This handle of a pair of kitchen shears does two jobs: the fingers work it for soft food, and for hard food a palm leans on it with up to 200 N while the tool rests on the table.

From the pivot centre, x runs toward the tip and y toward the palm. The handle holds a blade's steel tang, 2.5 mm thick and centred on z = 0. The tang runs back to x = -160.5, between y = 9.5 and 20 in front and y = 11 and 14.5 at the rear. A 4 mm leg rises at the rear to y = 48 and a spur in front to (-60, 48). There is a 5 mm hole at (-52.5, 15.5).

An equal handle, turned by 180° about the x axis, faces this one when shut; keep 5 mm between them. Allow 80 x 25 mm for four fingers and a palm surface of at least 85 x 20 mm. It is washed at 60 °C and touches food. Yearly need: 30,000.

The palm's 200 N rules out a soft grip, so the material is rigid, food-grade PP-GF30. It is injection moulded straight over the tang, and resin fills the 5 mm hole as a key.

The handle is a closed loop: inner bar, rear post, sloping front wall and outer plate. The opening is about 94 x 32 mm, with chamfered and rounded rims for the fingers. The plate is 98 mm long and 24 mm wide at its waist, and about 5 mm thick along the middle. As a 90 mm beam it sees (200 x 90 / 4) / (24 x 4.8² / 6) = about 50 MPa, against about 85 MPa of strength.

The bar stays 3 mm from the centre line in front and 8.5 mm at the rear, so the closed handles are at least 6 mm apart. The post is 8 mm deep, which leaves 2 mm of resin on each side of the steel leg.

Faces along the pull draft at least 0.75° from a parting plane at z = 0, so the mould opens square to the blade.

CAD program (CadQuery, mm):

```python
"""Upper handle."""

import math
import cadquery as cq


def tan(degrees):
    return math.tan(math.radians(degrees))


STRIP_T = 2.5
THROAT = (-13, 15.2)  # the shank leaves the handle toward here
LUG = [(-49.5, 0, 2), (-52.5, 9, 3)]  # the flats on Y = 0 meet as the closing stop
TANG = [(-66, 9.5, 30), (-160.5, 11, 2), (-160.5, 48, 1.8), (-156.5, 48, 1.8), (-156.5, 14.5, 6), (-115, 17, 100), (-54, 20, 7)]
SPUR = [(-60, 48, 1.6), (-56.5, 49, 1.6), (-44, 26, 3), (-45.5, 21.2, 1.5)]
TANG_HOLE_AT, TANG_HOLE_D = (-52.5, 15.5), 5  # the resin keys through it
DRAFT = 0.75
REAR_X, POST_T, POST_R = -162.5, 8, 2
BAR_REAR, BAR_FRONT, CHIN = (REAR_X, 8.5), (-63, 3), (-52.5, 6)
NOSE, PLATE_FRONT, PLATE_REAR = (-39.5, 26.5), (-65, 65), (REAR_X, 52.5)
OPENING = [(-57, 25, 8), (-110, 22, 300), (REAR_X + POST_T, 15.5, 7)]
GUSSET_X = -67.5  # the front of the opening leans back to here and dies into the wall
LOOP_HALF_T = (4.2, 5.6)  # at the rear and at the nose
BAR_FLAT, BAR_SLOPE = (2.2, 3), 22  # half width of the bar's inner face, rear and front; slope of its flanks
PLATE_HALF_W, WALL_HALF_W = 19, 14
WAIST = [(-160.5, 18.5), (-136, 9), (-116, 7.3), (-95, 9.3), (-72, WALL_HALF_W)]  # concave side of the plate (x, z)
SECTION = [(-21, 3.2), (-9, 4.9), (0, 5.1), (3, 5), (21, 4.3)]  # (z, thickness) of plate and wall, flat in the middle and chamfered to the rims
GRIP_CHAMFER, GRIP_R = (3.5, 2.2), 1.5  # round the finger opening
WAIST_R, KNEE_R, FLANK_R, BLEND_R, CORNER_R, EDGE_R = 15, 11, 5, 2.5, 1, 0.8
FAR = 200


def nearest(shapes, *point):
    spot = cq.Vertex.makeVertex(*point)
    return min(shapes, key=lambda s: s.distance(spot))


def borders(face, edge):
    return any(edge.isSame(e) for e in face.Edges())


def polygon(*corners):
    """A face with those corners (x, y), rounded where a radius follows."""
    face = cq.Face.makeFromWires(cq.Wire.makePolygon([cq.Vector(*c[:2]) for c in corners], close=True))
    for x, y, radius in [c for c in corners if len(c) == 3]:
        face = face.fillet2D(radius, [nearest(face.Vertices(), x, y, 0)])
    return face


def make_tang():
    """The part of the rear blade that is cast into the handle."""
    profile = polygon(*LUG, *TANG, *SPUR, THROAT, (THROAT[0], 0))
    hole = cq.Workplane().moveTo(*TANG_HOLE_AT).circle(TANG_HOLE_D / 2).extrude(STRIP_T, both=True)
    return cq.Workplane().add(profile).extrude(STRIP_T / 2, both=True).cut(hole)


def contour():
    """The handle's outer faces, drafted both ways from the parting plane."""
    corners = [(*p, CORNER_R) for p in (CHIN, NOSE, PLATE_FRONT, PLATE_REAR, BAR_REAR)]
    return (
        cq.Workplane()
        .add(polygon((*BAR_FRONT, WAIST_R), *corners))
        .extrude(PLATE_HALF_W + 1, taper=DRAFT)
        .mirror("XY", union=True)
    )


def round_off(curve, end, level, radius):
    """Where an arc below the curve's end touches it (parameter), and where it touches the line Z = level (x)."""
    outer, inner = curve.paramAt(end), (curve.paramAt(0) + curve.paramAt(1)) / 2
    for _ in range(60):
        u = (outer + inner) / 2
        at, way = curve.positionAt(u, mode="parameter"), curve.tangentAt(u, mode="parameter")
        if at.z + radius * (1 - way.x) > level:
            outer = u
        else:
            inner = u
    return u, at.x + radius * way.z


def plate_outline():
    """The plate and wall seen along Y, as a prism."""
    waist = cq.Workplane("XZ").spline(WAIST).val()
    u0, rear_x = round_off(waist, 0, WAIST[0][1], CORNER_R)
    u1, front_x = round_off(waist, 1, WALL_HALF_W, WAIST_R)
    waist = waist.trim(u0, u1)
    start = waist.startPoint()

    # the straight side bends where the wall passes into the plate
    bend_x = WAIST[-1][0]
    bend = math.atan2(PLATE_HALF_W - WALL_HALF_W, bend_x - (REAR_X - 1))
    reach = WAIST_R * math.tan(bend / 2)
    return (
        cq.Workplane("XZ")
        .moveTo(front_x, WALL_HALF_W)
        .lineTo(0, WALL_HALF_W)
        .lineTo(0, -WALL_HALF_W)
        .lineTo(bend_x + reach, -WALL_HALF_W)
        .tangentArcPoint((bend_x - reach * math.cos(bend), -WALL_HALF_W - reach * math.sin(bend)), relative=False)
        .lineTo(REAR_X - 1, -PLATE_HALF_W)
        .lineTo(REAR_X - 1, WAIST[0][1])
        .lineTo(rear_x, WAIST[0][1])
        .tangentArcPoint((start.x, start.z), relative=False)
        .newObject([waist])
        .toPending()
        .tangentArcPoint((front_x, WALL_HALF_W), relative=False)
        .close()
        .extrude(-FAR)
    )


def press_plate():
    """The flat that the palm presses, and the front wall that carries it."""
    rear, nose = (cq.Vector(*p) * 2 - cq.Vector(*PLATE_FRONT) for p in (PLATE_REAR, NOSE))
    room = polygon((*PLATE_FRONT, KNEE_R), (rear.x, rear.y), (rear.x, nose.y), (nose.x, nose.y)).outerWire()
    inside = cq.Solid.makeLoft([room.offset2D(-t)[0].moved(cq.Location(cq.Vector(0, 0, z))) for z, t in SECTION], True)

    plate = plate_outline().intersect(contour()).cut(cq.Workplane(obj=inside))
    sides = [f for f in plate.faces().vals() if abs(f.normalAt().z) > 0.7]
    return plate.edges().filter(lambda e: sum(borders(f, e) for f in sides) == 1).fillet(EDGE_R)


def above(a, b, slope):
    """All that lies over the plane through a and b which climbs by that slope along Y."""
    along = cq.Vector(*b) - cq.Vector(*a)
    plane = cq.Plane(a, along, along.cross(cq.Vector(0, 1, slope)))
    return cq.Workplane(plane).rect(4 * FAR, 4 * FAR).extrude(FAR)


def loop():
    """Inner bar, rear post and the gusset behind the front wall."""
    top, rear = PLATE_FRONT[1] + 5, REAR_X - 0.3
    profile = polygon((rear, 0), (0, 0), (0, top), (GUSSET_X, top), *OPENING, (REAR_X + POST_T, top), (rear, top))
    body = (
        cq.Workplane()
        .add(profile)
        .extrude(LOOP_HALF_T[1] + 2, taper=DRAFT)
        .cut(above((REAR_X, 0, LOOP_HALF_T[0]), (NOSE[0], 0, LOOP_HALF_T[1]), 0))
        .cut(above((*BAR_REAR, BAR_FLAT[0]), (*BAR_FRONT, BAR_FLAT[1]), tan(BAR_SLOPE)))
    )
    x, y = OPENING[1][:2]
    flank = nearest(body.edges().vals(), x, BAR_REAR[1], LOOP_HALF_T[1])
    body = body.newObject([flank]).fillet(FLANK_R)

    # the chamfer's first length is laid off on the first face that borders the edge; the longer one belongs on the side
    rim = nearest(body.edges().vals(), x, y, LOOP_HALF_T[1])
    first = next(f for f in body.val().Faces() if borders(f, rim))
    lengths = GRIP_CHAMFER if abs(first.normalAt().z) > 0.7 else GRIP_CHAMFER[::-1]
    body = body.newObject([rim]).chamfer(*lengths)

    rims = [nearest(body.edges().vals(), x, y - GRIP_CHAMFER[0] * k, LOOP_HALF_T[1] * z) for k, z in ((1, 1), (0, 0.5))]
    body = body.newObject(rims).fillet(GRIP_R)
    post = nearest(body.edges().vals(), rear, OPENING[0][1], LOOP_HALF_T[0])
    body = body.newObject([post]).fillet(POST_R)
    return body.mirror("XY", union=True).intersect(contour())


def grip():
    plate, bar = press_plate(), loop()
    old = cq.Compound.makeCompound(plate.edges().vals() + bar.edges().vals())

    def is_seam(edge):
        """Whether the edge arose where plate and loop meet."""
        return cq.Vertex.makeVertex(*edge.positionAt(0.5).toTuple()).distance(old) > 1e-4

    return plate.union(bar).edges().filter(is_seam).fillet(BLEND_R)


insert = make_tang()

result = grip().cut(insert)
```
